At the cold end of a passive cooling module, 45 W arrives in three round 6 mm heat pipes and has to be spread over a host's cooled wall by a plate, of which 500 a year are made. Taking the near left corner of its contact face as datum, in mm, the pipes come in from the left along x with their axes 10 behind the face at y = 81.5, 91 and 100.5, and end at about x = 41, 84 and 71 in that order; five flattened pipes, 6.8 wide, 4 deep and 114 long with lower corners of 3 radius, are to lie flush in the face along y. The host's M3 cap screws, with 5.5 mm heads, enter from behind at x = 4.5, 39 and 79.5 in rows at y = 7, 41, 71 and 111, except that the far left one is at x = 6.5, and the wall leaves room from (-6, -10) to (94, 120).

Two layers of pipes cross here, and the metal between them carries most of the heat. I mill the plate from 6061-T6 and nickel plate it so that the pipes can be soldered in.

Flat grooves 4.1 mm deep in the face and round-bottomed ones from behind leave a 2.8 mm web. The plate is 88 x 115 x 8 mm, thickened to 11 mm only from y = 75 to 107, where the round pipes need side walls.

The five face grooves stand 9 mm apart, with 2 mm ribs, in groups of two and three that clear the middle screw column. They run out at both ends, so a plain cutter pass makes them.

Screw seats are 7 mm wide and leave a 3.5 mm flange, so the 3 mm heads sit below the back. Along the left and far edges a closed seat would leave a wall of 1 mm or less, so those run out through the edge.

The part in FreeCAD (millimetres):

```python
"""Sink plate."""

import math

import FreeCAD as App
import Part
from FreeCAD import Vector

PIPE_D = 6
SPREADER = (6.8, 4, 3)  # a flattened pipe: width, height, lower corner radius
GAP = 0.1  # solder, a side
CLEAR_D = 3.4  # ISO 273 clearance for the host's M3 screws
SINK_W, SINK_L, SINK_T, SINK_R, SINK_FAR_R = 88, 115, 8, 5, 8
SINK_COLUMNS, SINK_ROWS = (4.5, 39, 79.5), (7, 41, 71, 111)
SINK_CORNER_HOLE = (6.5, SINK_ROWS[3])
SINK_HOLES = [(x, y) for x in SINK_COLUMNS for y in SINK_ROWS if (x, y) != (SINK_COLUMNS[0], SINK_ROWS[3])] + [SINK_CORNER_HOLE]
SEAT_W, FLANGE_T = 7, 3.5  # seats for the heads of the host's ISO 4762 M3 screws, which enter from below
OPEN_SEATS = {**{(SINK_COLUMNS[0], y): (-1, 0) for y in SINK_ROWS[:3]}, SINK_CORNER_HOLE: (-1, 1),  # the way each runs out
              **{(x, SINK_ROWS[3]): (0, 1) for x in SINK_COLUMNS[1:]}, (SINK_COLUMNS[2], SINK_ROWS[0]): (0, -1)}
ROUND_SEATS = [hole for hole in SINK_HOLES if hole not in OPEN_SEATS]
SPREADER_PITCH = 9
SPREADER_X = [first + i * SPREADER_PITCH for first, count in ((17, 2), (49.5, 3)) for i in range(count)]
PAD_Y, PAD_T = (75, 107), 11  # thicker where the three pipes lie
LEG_PITCH, LEG_Z = 9.5, -10  # the round condenser legs
LEG_Y = {run: sum(PAD_Y) / 2 + i * LEG_PITCH for run, i in (("left", -1), ("right", 0), ("middle", 1))}


def round_corners(block, corners, radius):
    edges = [
        edge for edge in block.Edges
        if any(math.hypot(edge.CenterOfMass.x - x, edge.CenterOfMass.y - y) < 1e-6 for x, y in corners)
    ]
    return block.makeFillet(radius, edges)


def open_slot(centre, run, width, depth):
    """A slot with a round end about centre and a square end at centre + run."""
    side = run.cross(depth).normalize() * (width / 2)
    tip = centre - Vector(run).normalize() * (width / 2)
    arc = Part.Arc(centre + side, tip, centre - side).toShape()
    sides = Part.makePolygon([centre - side, centre - side + run, centre + side + run, centre + side])
    return Part.Face(Part.Wire([arc] + sides.Edges)).extrude(depth)


def open_seat(hole):
    (x, y), (dx, dy), reach = hole, OPEN_SEATS[hole], 2 * SEAT_W
    if dx and dy:
        size = SEAT_W + reach
        corner = Vector(x + (dx * reach - size) / 2, y + (dy * reach - size) / 2, -FLANGE_T - PAD_T)
        seat = Part.makeBox(size, size, PAD_T, corner)
        return round_corners(seat, [(x - dx * SEAT_W / 2, y - dy * SEAT_W / 2)], SEAT_W / 2)
    return open_slot(Vector(x, y, -FLANGE_T), Vector(dx, dy, 0) * reach, SEAT_W, Vector(0, 0, -PAD_T))


plate = Part.makeBox(SINK_W, SINK_L, PAD_T, Vector(0, 0, -PAD_T))
plate = round_corners(plate, [(0, SINK_L)], SINK_FAR_R)
plate = round_corners(plate, [(0, 0), (SINK_W, 0), (SINK_W, SINK_L)], SINK_R)

beside_pad = [
    Part.makeBox(SINK_W, y1 - y0, PAD_T - SINK_T, Vector(0, y0, -PAD_T))
    for y0, y1 in ((0, PAD_Y[0]), (PAD_Y[1], SINK_L))
]
plate = plate.cut(beside_pad)

spreader_w, spreader_h = SPREADER[0] + 2 * GAP, SPREADER[1] + GAP
spreader = Part.makeBox(spreader_w, SINK_L, spreader_h, Vector(-spreader_w / 2, 0, -spreader_h))
lower_edges = [
    edge for edge in spreader.Edges
    if edge.BoundBox.ZMax < -SPREADER[1] and edge.BoundBox.YLength > 1
]
spreader = spreader.makeFillet(SPREADER[2], lower_edges)
spreaders = [spreader.translated(Vector(x, 0, 0)) for x in SPREADER_X]
plate = plate.cut(spreaders)

legs = [
    open_slot(Vector(0, y, LEG_Z), Vector(0, 0, -PIPE_D), PIPE_D + 2 * GAP, Vector(SINK_W, 0, 0))
    for y in LEG_Y.values()
]
plate = plate.cut(legs)

for hole in OPEN_SEATS:
    plate = plate.cut(open_seat(hole))
round_seats = [Part.makeCylinder(SEAT_W / 2, PAD_T, Vector(x, y, -FLANGE_T - PAD_T)) for x, y in ROUND_SEATS]
plate = plate.cut(round_seats)

screw_holes = [Part.makeCylinder(CLEAR_D / 2, PAD_T, Vector(x, y, -PAD_T)) for x, y in SINK_HOLES]
plate = plate.cut(screw_holes)

result = plate.removeSplitter()
Part.show(result)
```
